Needed: the body of a small electric joint drive, between its reducer and its rear plate. Twelve a year, indoor use. Datum: the reducer's rear face, z rearward.

- Reducer: 70 mm outside, centring bore 50 mm and 2.2 deep, four M3 threads on a 63 mm circle. Its O-ring, 52 x 1, seals on the mating face.
- Shaft seal 17 mm outside, from z −2 to 1.
- Ball bearing 19 mm outside, from z 2 to 7.
- Motor stator 49.96 mm outside, z 12 to 26. Its front windings, 46 mm across, reach z 8 and need 1 mm of air.
- The rear plate meets the housing at z 35, and its 49.96 mm spigot enters 3.5 mm. Long M3 screws come through it from behind, into the reducer.
- In two of the six drives of each machine, a plastic bush of 70.2 mm bore turns on the outside from z 27 to beyond the housing's end. Its load of 1,200 N is centred at z 32.5.
- The motor's heat must get out.

Everything here is round and on one axis, so the housing is turned from 6061-T6 bar. Aluminium also leads the stator's heat to the outside.

The bearing seat (18.99 mm) and the stator bore (50 mm) both open to the rear and can be bored in one holding, which keeps rotor and stator concentric. Between them a 48 mm room gives the windings 1 mm of air all round, and its step at z 12 stops the stator. A 17 mm bore in front takes the seal. The 49.96 mm spigot outside it stands 2 mm into the reducer.

The outside is 70 mm, flush with the reducer and plain, so the bush can run on it. The load of 1,200 N at z 32.5 gives 39 N m, under 2 MPa in a 70/50 tube. Four 3.6 mm holes on the 63 mm circle let the long screws through. They leave 1.7 mm of metal outside and 4.7 inside.

The model, in CadQuery:

```python
"""Motor housing. Here z = 0 is the drive's output face and z points forward, so the reducer's rear face lies at -34: the brief's z is -34 minus the z here."""

import cadquery as cq

GRIP = 0.01
PLAY = 0.04
LEAD_IN = 0.5

BEARINGS = {"6800": (10, 19, 5)}

MODULE_D = 70
MODULE_PILOT = 50
REDUCER_END = -34
HOUSING_END = -69
STATOR_D = 50
STATOR_Z = -46
WINDING_D = 46
WINDING_FRONT = 4
WINDING_AIR = 1
FRONT_BEARING_Z = STATOR_Z + WINDING_FRONT + WINDING_AIR
SEAL_D = 17
SEAL_T = 3
SEAL_Z = -35
TIE_CIRCLE = 63
TIE_BORE = 3.6


def make_motor_housing():
    """On a size 20 the tie screws pass through it into the reducer."""
    _, race_d, race_t = BEARINGS["6800"]
    r, pilot, bore, race = MODULE_D / 2, (MODULE_PILOT - PLAY) / 2, STATOR_D / 2, (race_d - GRIP) / 2
    nose, seal, room, c = SEAL_Z + SEAL_T, SEAL_D / 2, WINDING_D / 2 + WINDING_AIR, LEAD_IN
    housing = (
        cq.Workplane("XZ")
        .polyline([
            (seal, nose - c), (seal + c, nose),
            (pilot - c, nose), (pilot, nose - c), (pilot, REDUCER_END),
            (r - c, REDUCER_END), (r, REDUCER_END - c),
            (r, HOUSING_END + c), (r - c, HOUSING_END),
            (bore + c, HOUSING_END), (bore, HOUSING_END + c), (bore, STATOR_Z),
            (room, STATOR_Z), (room, FRONT_BEARING_Z),
            (race + c, FRONT_BEARING_Z), (race, FRONT_BEARING_Z + c),
            (race, FRONT_BEARING_Z + race_t), (seal, FRONT_BEARING_Z + race_t),
        ])
        .close()
        .revolve(360, (0, 0, 0), (0, 1, 0))
    )
    tie_holes = (
        cq.Workplane("XY", origin=(0, 0, HOUSING_END))
        .polarArray(TIE_CIRCLE / 2, 0, 360, 4)
        .circle(TIE_BORE / 2)
        .extrude(REDUCER_END - HOUSING_END)
    )
    return housing.cut(tie_holes)


result = make_motor_housing()
```
